The wearer of this prosthetic hand sets its thumb with his other hand: upright beside the palm, or swung 90° across it to meet the fingers. Datum: the pivot, whose axis runs along the forearm.
- Palm: a lug 9 mm thick along the pivot, rounded to 4.3 mm about it. The lug's root starts 4.3 mm outward, on the side toward the back of the hand. The recess round it is 18.5 mm wide, and the palm's side face lies 14 mm outward.
- An M3 screw, a 7 mm washer and 8 mm disc springs press the thumb on the lug with about 220 N. The washer needs a square face.
- The index fingertip arrives about 30 mm ahead of the pivot and 40 mm out.
- A rubber strip, 7 × 1 mm, is glued on where they meet.
- Load: 25 N on that pad.
- The swing needs a stop at both ends.
- One per hand, 40 hands a year.

A fork that straddles the lug gives friction and support in one. Two legs of 4.4 mm fill the 18.5 mm recess at 18 mm overall. 25 N at 40 mm is 1 N m, which the legs, 13.6 mm apart, take as a pair of about 74 N.

I print it flat in PETG, so both legs lie along the layers, and drill the 3.1 mm pivot afterwards. The body is 13.5 mm thick. It rises 27 mm from the pivot, then slopes toward the fingers for 31.5 mm, which brings its round tip to where the index arrives.

The legs taper, so a washer would stand on an edge; a flat seat 8 mm across, square to the pivot, takes it. A bar joins the legs below the lug and meets it at both ends of the swing. That bar is cut back on one side to clear the lug's root. The rubber strip lies in a bed 7.2 mm wide that curls round the tip.

The part in FreeCAD (millimetres):

```python
"""Thumb. Its origin lies on the pivot."""

import math
import FreeCAD as App
import Part
from FreeCAD import Vector

PLAY = 0.25  # between printed faces that move
FIT = 0.1  # a side, between printed faces that are pushed together
PAD_W = 7
PAD_T = 1
PALM_HALF = 33
THUMB_Z = 19
THUMB_W = 18
THUMB_T = 13.5
THUMB_LEG = 4.4
THUMB_FOOT = 9.5
THUMB_KNEE = 46
THUMB_SLOPE = 29
THUMB_REACH = 31.5
THUMB_TIP_W = 12
THUMB_WINDOW_END = 24.5
THUMB_EDGE = 1
THUMB_TIP_R = 5
THUMB_LUG_R = 4.3
THUMB_LUG_ROOT = 23.3
THUMB_BORE = 3.1
THUMB_SEAT_D = 8
THUMB_PAD_R, THUMB_PAD_L, THUMB_PAD_WRAP = 5.5, 10, 135
THUMB_LUG_HALF = THUMB_W / 2 - THUMB_LEG
X = Vector(1, 0, 0)
Y = Vector(0, 1, 0)
XZ = App.Placement(Vector(0, 0, 0), App.Rotation(X, 90))


def polar(radius, degrees):
    return radius * math.cos(math.radians(degrees)), radius * math.sin(math.radians(degrees))


def slab(x, y, z):
    """A block between two x, two y and two z."""
    return Part.makeBox(x[1] - x[0], y[1] - y[0], z[1] - z[0], Vector(x[0], y[0], z[0]))


def outline(corners):
    """A flat face through corners (u, v) or (u, v, radius)."""
    points = [Vector(c[0], c[1], 0) for c in corners]
    bends = []
    for i, c in enumerate(corners):
        point = points[i]
        radius = c[2] if len(c) > 2 else 0
        if not radius:
            bends.append((point, point, point))
            continue
        back = (points[i - 1] - point).normalize()
        ahead = (points[(i + 1) % len(points)] - point).normalize()
        half = back.getAngle(ahead) / 2
        start = point + back * (radius / math.tan(half))
        middle = point + (back + ahead).normalize() * (radius / math.sin(half) - radius)
        end = point + ahead * (radius / math.tan(half))
        bends.append((start, middle, end))
    edges = []
    for (start, middle, end), following in zip(bends, bends[1:] + bends[:1]):
        if start != end:
            edges.append(Part.Arc(start, middle, end).toShape())
        edges.append(Part.LineSegment(end, following[0]).toShape())
    return Part.Face(Part.Wire(edges))


def prism(face, z, place):
    """A flat face drawn out between two levels over a plane."""
    solid = face.translated(Vector(0, 0, z[0])).extrude(Vector(0, 0, z[1] - z[0]))
    return solid.transformed(place.toMatrix())


def both(size):
    return -size / 2, size / 2


def pad_section(length, radius, wrap, thickness=PAD_T):
    """A strip that runs along +x and curls up round the origin."""
    outer = radius + thickness
    o1, o2, o3 = [Vector(*polar(outer, a - 90), 0) for a in (0, wrap / 2, wrap)]
    i1, i2, i3 = [Vector(*polar(radius, a - 90), 0) for a in (0, wrap / 2, wrap)]
    o0, i0 = Vector(-length, -outer, 0), Vector(-length, -radius, 0)
    return Part.Face(Part.Wire([
        Part.LineSegment(o0, o1).toShape(),
        Part.Arc(o1, o2, o3).toShape(),
        Part.LineSegment(o3, i3).toShape(),
        Part.Arc(i3, i2, i1).toShape(),
        Part.LineSegment(i1, i0).toShape(),
        Part.LineSegment(i0, o0).toShape(),
    ]))


foot, knee = THUMB_FOOT - THUMB_Z, THUMB_KNEE - THUMB_Z
u, v = polar(1, 180 - THUMB_SLOPE)
along, across = Vector(u, 0, v), Vector(v, 0, -u)


def thumb_pad_seat():
    """Its x runs along the thumb's slope, and its origin is the middle of the round tip."""
    reach = THUMB_REACH - THUMB_TIP_W / 2
    return App.Placement(Vector(0, 0, knee) + along * reach, App.Rotation(along, across, Y, "ZXY"))


def frame(half_root, bottom, reach, half_tip, rise, radii):
    tip = Vector(0, 0, knee) + along * reach
    upper, lower = tip + across * half_tip, tip - across * half_tip
    return outline([
        (-half_root, bottom, radii[0]),
        (half_root, bottom, radii[0]),
        (half_root - rise / 5, knee + rise, radii[1]),
        (upper.x, upper.z, radii[2]),
        (lower.x, lower.z, radii[2]),
        (-half_root + rise / 5, knee - rise / 4, radii[3]),
    ])


part = prism(frame(THUMB_W / 2, foot, THUMB_REACH, THUMB_TIP_W / 2, 8.5, (1.2, 4, 5.7, 6)), both(THUMB_T), XZ)
part = part.makeChamfer(THUMB_EDGE, [e for e in part.Edges if abs(abs(e.CenterOfMass.y) - THUMB_T / 2) < 1e-4])

# the tip is round in both views
end, side = THUMB_REACH + 0.2, THUMB_T / 2 + 0.2
rounded = outline([
    (-2 * THUMB_REACH, -side),
    (end, -side, THUMB_TIP_R + 0.5),
    (end, side, THUMB_TIP_R + 0.5),
    (-2 * THUMB_REACH, side),
])
slope = App.Placement(Vector(0, 0, knee), App.Rotation(along, Vector(0, -1, 0), across, "ZXY"))
part = part.common(prism(rounded, both(6 * THUMB_W), slope))

window_foot = PALM_HALF - THUMB_Z + 1
window = frame(THUMB_LUG_HALF, window_foot, THUMB_WINDOW_END, 2.2, 4.5, (0, 3, 2, 4))
part = part.cut(prism(window, both(THUMB_T + 2), XZ))
part = part.cut(slab(both(2 * THUMB_LUG_HALF), both(THUMB_T + 2), (-THUMB_LUG_R, window_foot)))
# the foot's bar clears the lug's root
part = part.cut(slab(both(2 * THUMB_LUG_HALF), (THUMB_LUG_ROOT - THUMB_Z - 2 * PLAY, THUMB_T), (foot, 0)))
# a square seat on the tapered leg for the springs' washer
part = part.fuse(Part.makeCylinder(THUMB_SEAT_D / 2, THUMB_LEG, Vector(THUMB_LUG_HALF, 0, 0), X)).removeSplitter()
part = part.cut(Part.makeCylinder(THUMB_BORE / 2, 2 * THUMB_W, Vector(-THUMB_W, 0, 0), X))
# the pad's bed
bed = pad_section(THUMB_PAD_L, THUMB_PAD_R, THUMB_PAD_WRAP, thickness=2 * PAD_T)
part = part.cut(prism(bed, both(PAD_W + 2 * FIT), thumb_pad_seat()))

result = part.removeSplitter()
Part.show(result)
```
